Full cartons leave a packing machine through its right side. Below the side door, a fixed clear guard closes that side except for the carton's way out.

- Datum: the floor, and the carton line's centre.
- The frame's opening runs from 300 mm on one side of the centre to 500 mm on the other, and from 280 to 1,120 mm high. The sill below takes M4 threads at 260 mm, the rail above at 1,140 mm. The door begins at 1,173 mm.
- The conveyor's profile must pass, so that the next conveyor can join: feet 390 mm wide at 540 mm high, channels 320 mm wide up to 632, guide rails 260 mm wide up to 694.
- Cartons are 212 mm wide with their rim at 846 mm, and the guide rails leave them 2 mm a side. Their 106 mm flaps may stand upright or lean out by 37 degrees.
- The opening is to be no larger than this needs. A safety light grid just inside it stops the machine when an arm reaches in.
- Sixty a year.

The opening follows what passes through it, step by step, instead of being one large rectangle. It starts at 534 mm and is 400 mm wide for the conveyor's feet, then 330 for the channels and 296 for the guide rails. Beside the carton it narrows to 240 mm, 14 mm a side. From 850 mm up it widens again to 350, because a leaning flap reaches 106 + 106 x sin 37° = 170 mm from the centre. It ends at 965 mm, 13 mm above an upright flap.

The last step allows for play. A carton can run 2 mm off centre and the guard can sit 1.2 mm off in its holes, so a leaning flap needs 170 + 2 + 1.2 = 173 mm. In a step 340 mm wide it could catch the edge by 3 mm; 350 mm give it 175 mm, which leaves 2 mm a side.

The sheet is 5 mm polycarbonate, 830 x 910 mm, drilled and cut out on a router. The steps cost only cutter path. The corners that run into the sheet have a 5 mm radius, and the eight that point into the opening are square.

The guard laps the frame by 15 mm at the sides and 35 mm above and below. Ten M4 screws hold it in two rows of five, 190 mm apart. Their 6.35 mm holes let the sheet grow.

The part in CadQuery (millimetres):

```python
"""Right guard. x runs from the machine's front, with the carton line's centre at x = 1200; y is the height above the floor."""

import cadquery as cq

POST_TUBE = (100, 100, 4, 6)
POST = POST_TUBE[0]
DEPTH = 1800
SILL = 280
RAIL_TOP = 1170
CABINET_Y = 900
GUARD_Y, GUARD_Z = {"Left": (POST, DEPTH - POST), "Right": (CABINET_Y, DEPTH - POST)}, (SILL - 20, RAIL_TOP - 30)  # rows of screws
CARTON_PORT = {400: (534, 552), 330: (534, 638), 296: (534, 712), 240: (534, 965), 350: (850, 965)}  # width: (from, to); 350 passes flaps that lean out 37 degrees, with the play of carton and guard
PANE = 5
PANE_RIM = 15
PANE_HOLE = 6.35
LINE_Y = 1200


def extent(ends):
    return ends[-1] - ends[0]


def middle(ends):
    return (ends[0] + ends[-1]) / 2


def block(x, y, r):
    """Extrudes a rectangle with corner radius r through the pane's thickness."""
    return (
        cq.Workplane("XY")
        .center(middle(x), middle(y))
        .rect(extent(x), extent(y))
        .extrude(PANE)
        .edges("|Z")
        .fillet(r)
    )


def guard_screws(side):
    return [(GUARD_Y[side][0] + 20 + k * (extent(GUARD_Y[side]) - 40) / 4, z) for k in range(5) for z in GUARD_Z]


side = "Right"

sheet = block(*[(low - PANE_RIM, high + PANE_RIM) for low, high in (GUARD_Y[side], GUARD_Z)], 6)
for width, heights in CARTON_PORT.items():
    sheet = sheet.cut(block((LINE_Y - width / 2, LINE_Y + width / 2), heights, 5))
sheet = sheet.cut(cq.Workplane("XY").pushPoints(guard_screws(side)).circle(PANE_HOLE / 2).extrude(PANE))

result = sheet
```
